- Links a keypad case on a welding robot's tool flange to the clamp that holds the torch, and so fixes the tool point.
- Datum: centre of the tool face. x points to the torch, z is negative away from the arm.
- Upper neighbour: a seat in the case's back, open at z -132, 30.06 mm wide and 35 mm long with 5 mm corners, from x -20 to -9. M6 threads at z -110 and -124.
- Lower neighbour: the clamp's flat back at x 62, z -257 to -285. M5 threads at z -265 and -277. At z -271, y ±10, it has a 4 mm dowel hole and a matching slot.
- The torch, 45 mm thick, runs along x 95.
- Worst load: 150 N along x at z -476, from a person leaning on the torch.
- Spatter and heat. 300 a year.

The strut has to step 71 mm sideways between two flat joints and keep the tool point after every knock. One piece milled from 6061-T6 makes the step without a weld to distort it. Its whole profile is cut from one side, 30 mm wide.

The upper end is a tongue 11 mm thick that fills the seat flush. It reaches 30 mm in and stops where the seat's corner radii begin. From there a sloping limb leads to a foot 12 mm thick against the clamp.

Two 4 × 16 mm dowels at z -117, y ±10, fix the tongue in the case. Without them, its 0.06 mm of side play over 30 mm would let it tilt by 0.002 rad, which is 0.7 mm at z -476. Its two M6 screws resist that with only about 2 × 7 kN × 0.15 × 9 mm = 19 N m of friction, and 150 N from the side asks 54. The dowels could hold all of it: 54 N m over 20 mm is 2.7 kN on each, or 215 MPa in shear, so they are hardened. Their holes are reamed through the tongue and into the case together, which leaves no play but makes strut and case a pair. The case's designer is asked to allow for these holes, 6 mm deep from the floor of the seat.

The push along x is worst at the tongue's dowels: up to 150 × 359 mm = 54 N m on the 22 mm of width that their holes leave. That gives at most 127 MPa, about half of yield.

Two 4 mm dowels are pressed into the foot. They locate the clamp, so its M5 screws only have to pull. Edges are chamfered 1.5 mm for hands and paint. The tongue, the foot's clamp face and the dowel holes are masked: a coat of 0.06 mm a side would jam the tongue in its seat.

The part in CadQuery (millimetres):

```python
"""Torch strut."""

import cadquery as cq

CLEAR = {2.5: 2.9, 3: 3.4, 4: 4.5, 5: 5.5, 6: 6.6, 8: 9}
INSULATOR_T = 12
PLATE_T = 6.35
TORCH_DOWEL = 4
FOOT_DOWEL_Y = 10
PAD_BACK = -20
PAD_L = 114
PAD_TOP = -INSULATOR_T - PLATE_T
PAD_MID = PAD_TOP - PAD_L / 2
TORCH_X = 95
CLAMP_TOP = -257
CLAMP_H = 28
CLAMP_BACK = 33
STRUT_W, STRUT_TOP_T, STRUT_FOOT_T, STRUT_CHAMFER = 30, 28, 12, 1.5
TONGUE_L, TONGUE_T = 30, 11


def rounded(points, width):
    """A bar across y, its profile a polygon of (x, z) corners, or (x, z, radius) where they are round."""
    bar = cq.Workplane("XZ").polyline([p[:2] for p in points]).close().extrude(width / 2, both=True)
    for x, z, radius in (p for p in points if len(p) == 3):
        bar = bar.edges("|Y").edges(cq.selectors.NearestToPointSelector((x, 0, z))).fillet(radius)
    return bar


TONGUE_SCREWS = [(0, -PAD_L / 2 + 8), (0, -PAD_L / 2 + 22)]
TONGUE_DOWELS = [(-10, -PAD_L / 2 + 15), (10, -PAD_L / 2 + 15)]  # drilled 3.8, then reamed together with the case
STRUT_FOOT = TORCH_X - CLAMP_BACK
FOOT_SCREWS = [CLAMP_TOP - 8, CLAMP_TOP - 20]
FOOT_DOWELS = [(side * FOOT_DOWEL_Y, CLAMP_TOP - CLAMP_H / 2) for side in (-1, 1)]


def strut_outline():
    top, low, back = PAD_TOP - PAD_L, CLAMP_TOP - CLAMP_H, STRUT_FOOT - STRUT_FOOT_T
    return [(PAD_BACK, top + TONGUE_L), (PAD_BACK, top - 14, 3), (1, top - 20, 6), (back, CLAMP_TOP + 2, 6), (back, low, 2), (STRUT_FOOT, low), (STRUT_FOOT, CLAMP_TOP + 12, 6),
            (STRUT_TOP_T, top - 4.2, 2), (PAD_BACK + TONGUE_T, top - 4.2, 4.1), (PAD_BACK + TONGUE_T, top + TONGUE_L)]


strut = (
    rounded(strut_outline(), STRUT_W)
    .faces("|Y").edges().chamfer(STRUT_CHAMFER)
    .copyWorkplane(cq.Workplane("YZ", origin=(STRUT_FOOT, 0, 0)))
    .pushPoints([(y, PAD_MID + z) for y, z in TONGUE_SCREWS]).hole(CLEAR[6])
    .pushPoints([(y, PAD_MID + z) for y, z in TONGUE_DOWELS]).hole(TORCH_DOWEL)
    .pushPoints([(0, z) for z in FOOT_SCREWS]).hole(CLEAR[5])
    .pushPoints(FOOT_DOWELS).hole(TORCH_DOWEL)
)

result = strut
```
